- Rear cover of a brushless motor; it carries the rear bearing.
- Datum: outer face z = 0, z into the motor.
- The tube, 62 mm outside and 59 bore, ends at z 4.
- Bearing: 22 mm outside, from z 5 to 12. It must slide as the rotor grows warm; a wave washer 1.2 mm high pushes on it with 30 N.
- Three countersunk M4 tie screws pass on radius 26, at 30, 150 and 270°.
- At 90° a rubber grommet, 22 mm wide, lies in the tube's wall up to z 4 and has to be pressed down.
- A brake or encoder may be added later: 25 mm centring, a shaft through 12.5 mm, four screws on radius 18 or 24 at 45° and every 90°.
- Needed: 6,000 a year.

Most of this cover is holes and bosses, so I die cast it in A380 with the holes cored. Only the 58.97 mm register, the bearing seat and the centring boss are turned.

- The seat is 22.02 mm and runs from z 3.8 to 12.5. The washer lies at its bottom, and the bearing slides above it.
- The register ring is cut away over 22.2 mm at the grommet. The 4 mm rim stays, and presses the rubber down.
- Tie screw heads sink below the face, so an added unit can sit flat.
- A boss of 24.95 × 2.4 mm centres that unit. Its eight screw holes are cored 6 mm deep, 3.7 and 4.6 mm at the mouth. The lugs behind them reach z 8, which leaves 2 mm of metal, so none of these holes opens into the motor.
- These eight holes and the inner walls have 3° of draft.
- Casting scatters by about ±0.1 mm, so a centring boss left as cast could come out at 25.05 mm and not enter a 25 mm hole. It is therefore cast with 0.3 mm of stock a side and 3° of draft, and turned to 24.95 mm. This takes a second clamping, on a mandrel in the finished bearing seat, which keeps the boss true to it.
- The casting has a 0.6 mm round at the boss's foot, which would hold the unit off the face. The same tool cuts it away and leaves a groove there, 1.2 mm wide and 0.2 mm deep, so no ridge stands up even if the cast face lies 0.1 mm low.

The part in CadQuery (millimetres):

```python
"""Rear shield. With stock: the raw casting."""

import math
import cadquery as cq

LEAD_IN = 0.4  # chamfer of the bearing seat, register and spigot
DRAFT = 0.6
B608 = (8, 22, 7, 12.5, 4)
H7 = 0.02
MOTOR_D = 62
RIM_H = 4
RIM_R = 0.6
SPIGOT_D, SPIGOT_H, CENTRE_HOLE_D = 25, 2.4, 12.5
FOOT_W, FOOT_DEPTH = 1.2, 0.2  # groove turned into the face at the spigot's foot
TUBE_BORE = 59
REGISTER_L = 4
TIE_R, TIE_ANGLES = 26, (30, 150, 270)
TIE_HEAD_D = 7.5
TIE_SINK_D = 8
TIE_SINK = 1.2
TIE_HOLE_D = 4.5
ADD_ON_HOLES, ADD_ON_DEPTH = ((18, 3.7), (24, 4.6)), 6  # radius and size of the cored holes for a brake or encoder
HOLE_ANGLE = 45
FACE_MARKS, MARK_DEPTH = ((27, 4.2, (60, 120, 240, 300)), (15.5, 2.5, (0, 180))), 0.1  # radius, size and angles of the rear face's shallow marks
PLATE_T, RING_T, CAST_DRAFT, CAST_R = 3, 2.8, 3, 0.9
HUB_D, HUB_H, SEAT_Z, CLIP_ROOM_D, CLIP_ROOM_Z = 27.5, 12.5, 3.8, 17, 1
LUG_H = 10
NOTCH_W = 18
GROMMET_LIP = 2


def polar(radius, angle):
    return radius * math.cos(math.radians(angle)), radius * math.sin(math.radians(angle))


def lean(height, angle=DRAFT):
    return height * math.tan(math.radians(angle))


def section(points, radii=None):
    """A half section (r, z) to revolve about z; radii: {corner's index: radius}."""
    half = cq.Sketch().polygon([*points, points[0]])
    for corner, radius in (radii or {}).items():
        half = half.vertices(cq.selectors.NearestToPointSelector((*points[corner], 0))).fillet(radius).reset()
    return half


def turned(half):
    """The solid of a half section."""
    return cq.Workplane("XZ").placeSketch(half).revolve(360, (0, 0, 0), (0, 1, 0))


SHIELD_REGISTER_D, SHIELD_SPIGOT_D = TUBE_BORE - 0.03, SPIGOT_D - 0.05
RING_TOP = RIM_H + REGISTER_L
SHIELD_SEAT_D = B608[1] + H7  # the bearing slides in it


def shield_section(stock=0.0):
    """Half section of the shield; stock lies on the tube's register, the bearing seat and the spigot."""
    hole, spigot, rim, register, seat = CENTRE_HOLE_D / 2, SHIELD_SPIGOT_D / 2, MOTOR_D / 2, SHIELD_REGISTER_D / 2, SHIELD_SEAT_D / 2
    ring, hub, room = register - RING_T, HUB_D / 2, CLIP_ROOM_D / 2
    if stock:
        outside = [(spigot + stock, -SPIGOT_H), (spigot + stock + lean(SPIGOT_H, CAST_DRAFT), 0), (rim - 0.15, 0)]
    else:
        outside = [(spigot - LEAD_IN, -SPIGOT_H), (spigot, LEAD_IN - SPIGOT_H), (spigot, FOOT_DEPTH), (spigot + FOOT_W, FOOT_DEPTH), (spigot + FOOT_W, 0), (rim - 0.15, 0)]
    if stock:
        joint = [(rim, RIM_H + stock), (register + stock + 0.2, RIM_H + stock), (register + stock, RING_TOP)]
        bore = [(seat - stock, HUB_H), (seat - stock - lean(HUB_H - SEAT_Z, CAST_DRAFT), SEAT_Z + stock), (room + 0.1, SEAT_Z + stock)]
    else:
        joint = [(rim, RIM_H), (register, RIM_H), (register, RING_TOP - LEAD_IN), (register - LEAD_IN, RING_TOP)]
        bore = [(seat + LEAD_IN, HUB_H), (seat, HUB_H - LEAD_IN), (seat, SEAT_Z), (room + 0.1, SEAT_Z)]
    inside = [(ring + lean(RING_TOP - PLATE_T, CAST_DRAFT), RING_TOP), (ring, PLATE_T), (hub + lean(HUB_H - PLATE_T, CAST_DRAFT), PLATE_T), (hub, HUB_H)]
    points = [(hole, -SPIGOT_H), *outside, *joint, *inside, *bore, (room - 0.1, CLIP_ROOM_Z), (hole + 0.2, CLIP_ROOM_Z)]
    radii = {points.index(outside[-1]): RIM_R, points.index(inside[1]): CAST_R, points.index(inside[2]): CAST_R, len(points) - 2: CAST_R}
    if stock:  # the cast spigot's foot is round
        radii[points.index(outside[-2])] = RIM_R
    return section(points, radii)


def lug(start, end, angle, diameter, height):
    """A drafted boss on a shield's inside that runs from the start radius out into the register ring."""
    width = diameter + 2 * lean(height - PLATE_T, CAST_DRAFT)
    boss = (
        cq.Workplane("XY", origin=((start + end) / 2, 0, PLATE_T - 0.5))
        .slot2D(end - start + width, width)
        .extrude(height - PLATE_T + 0.5, taper=CAST_DRAFT)
    )
    limit = SHIELD_REGISTER_D / 2 - LEAD_IN - 0.1
    room = turned(section([(HUB_D / 2 - 1, 0), (limit, 0), (limit, RING_TOP), (limit - 0.2, LUG_H + 1), (HUB_D / 2 - 1, LUG_H + 1)]))
    return boss.intersect(room).rotate((0, 0, 0), (0, 0, 1), angle)


stock = 0.0  # 0.3 for the raw casting

shield = turned(shield_section(stock))

# the register ring is open where the grommet lies
half = NOTCH_W / 2 + GROMMET_LIP + 0.1
notch = (
    cq.Workplane("XZ", origin=(0, HUB_D / 2 + 2, 0))
    .polyline([(-half, RIM_H), (half, RIM_H), (half + 0.3, RING_TOP + 1), (-half - 0.3, RING_TOP + 1)])
    .close()
    .extrude(-MOTOR_D)
)
shield = shield.cut(notch)

for k in range(4):
    shield = shield.union(lug(HUB_D / 2 - 2, TIE_R + 2, HOLE_ANGLE + 90 * k, ADD_ON_HOLES[1][1] + 3, RING_TOP))
for angle in TIE_ANGLES:
    shield = shield.union(lug(TIE_R, TIE_R + 2, angle, TIE_HOLE_D + 3.2, RING_TOP))

for radius, size, angles in FACE_MARKS:
    mark = cq.Solid.makeCone(size / 2, size / 2 - MARK_DEPTH, MARK_DEPTH)
    shield = shield.cut(
        cq.Workplane("XY").pushPoints([polar(radius, a) for a in angles]).eachpoint(lambda loc: mark.moved(loc))
    )
for radius, size in ADD_ON_HOLES:
    core = cq.Solid.makeCone(size / 2, size / 2 - lean(ADD_ON_DEPTH, CAST_DRAFT), ADD_ON_DEPTH)
    shield = shield.cut(
        cq.Workplane("XY").polarArray(radius, HOLE_ANGLE, 360, 4).eachpoint(lambda loc: core.moved(loc))
    )

cone = TIE_SINK + (TIE_HEAD_D - TIE_HOLE_D) / 2
sunk = turned(section([(0, 0), (TIE_SINK_D / 2, 0), (TIE_SINK_D / 2 - 0.05, TIE_SINK), (TIE_HEAD_D / 2, TIE_SINK), (TIE_HOLE_D / 2, cone), (TIE_HOLE_D / 2 + 0.2, RING_TOP), (0, RING_TOP)]))
for angle in TIE_ANGLES:
    shield = shield.cut(sunk.translate((*polar(TIE_R, angle), 0)))

result = shield
```
